- One of two blades on a small drone's rotor that turns anticlockwise, seen from above.
- Datum: the blade's pivot, on top of the rotor's lug. The rotor axis is 12.7 mm inboard.
- It swings freely on a shoulder screw: shoulder 2.4 across and 1.5 long, head 4 mm.
- The guard's wall is at 51.5 mm from the rotor axis. Fixed parts lie 4.2 mm above and 4.2 mm below the lug's face.
- The motor's bell turns with the lug. Its wall is at 8.9 mm from the rotor axis, 3.8 mm from the pivot, and rises 2.5 mm above the lug's face. The root must turn clear of it; the blade folds 105° to each side before it meets the bell.
- Hover at 12,000 rpm with 0.3 N a blade; up to 0.6 N, and never above 18,000 rpm.
- Outdoors; it may strike twigs and fingers.
- 2,000,000 a year, four to a drone.

At 18,000 rpm the blade, about 0.58 g centred 31 mm out, pulls 0.00058 × 0.031 × 1885² = 64 N on its pivot. The root is 6.4 mm wide and 1.4 mm thick with a 2.55 mm hole, so 5.4 mm² carry it at 12 MPa. Glass-filled polyamide has ample strength for that, and it moulds thin.

The root's 1.4 mm under a 1.5 mm shoulder leaves 0.1 mm of play, so the blade swings out by itself and folds back when it hits something.

The tip ends at radius 50 mm. Wide chords, up to 13.3 mm, make up for the short span. Pitch falls from 19° at radius 24 mm to 10° at the tip, as the speed of the blade rises. The middle thins from 1.3 to 0.9 mm toward the tip, which keeps weight inboard, and the edges stay at 0.8 mm so that they fill.

The part in CadQuery (millimetres):

```python
"""Anticlockwise blade."""

import math
import cadquery as cq

BLADE_PIVOT = 12.7
BLADE_ROOT = (3.2, 1.4)
BLADE_SHOULDER = 2.4
BLADE_PLAY = (0.15, 0.1)
BLADE_ROWS = ((15, -2.9, 2.9, 0, 1.3), (19, -3.9, 3.7, 12, 1.25), (24, -5.6, 5.0, 19, 1.15), (32, -6.4, 6.2, 16, 1.05),
              (42, -6.7, 6.6, 12.5, 1.0), (47.5, -6.3, 6.3, 11, 0.95), (50, -4.8, 4.8, 10, 0.9))
BLADE_EDGE = 0.8  # the thinnest that fills


def tan(degrees):
    return math.tan(math.radians(degrees))


def blade_section(radius, trailing, leading, pitch, thickness):
    """Its plane, and the heights of the mean line's ends and middle."""
    plane = cq.Plane(origin=(radius - BLADE_PIVOT, 0, BLADE_ROOT[1] / 2), xDir=(0, 1, tan(pitch)), normal=(1, 0, 0))
    camber = min(pitch, 14) / 28
    return plane, [(trailing, -camber / 2), ((trailing + leading) / 2, camber / 2), (leading, -camber / 2)]


def make_blade():
    sections = []
    for row in BLADE_ROWS:
        plane, mean = blade_section(*row)
        upper, lower = ([(y, z + way * t / 2) for (y, z), t in zip(mean, (BLADE_EDGE, row[4], BLADE_EDGE))] for way in (1, -1))
        section = (
            cq.Workplane(plane)
            .moveTo(*upper[0])
            .threePointArc(upper[1], upper[2])
            .lineTo(*lower[2])
            .threePointArc(lower[1], lower[0])
            .close()
        )
        sections.append(section.val())
    return (
        cq.Workplane("XY")
        .moveTo(0.4, 0)
        .rect(2 * BLADE_ROOT[0] + 0.8, 2 * BLADE_ROOT[0])
        .extrude(BLADE_ROOT[1])
        .edges("|Z")
        .fillet(2.2)
        .union(cq.Workplane(obj=cq.Solid.makeLoft(sections)))
        .cut(cq.Workplane("XY").circle((BLADE_SHOULDER + BLADE_PLAY[0]) / 2).extrude(2.5, both=True))
    )


result = make_blade()
```
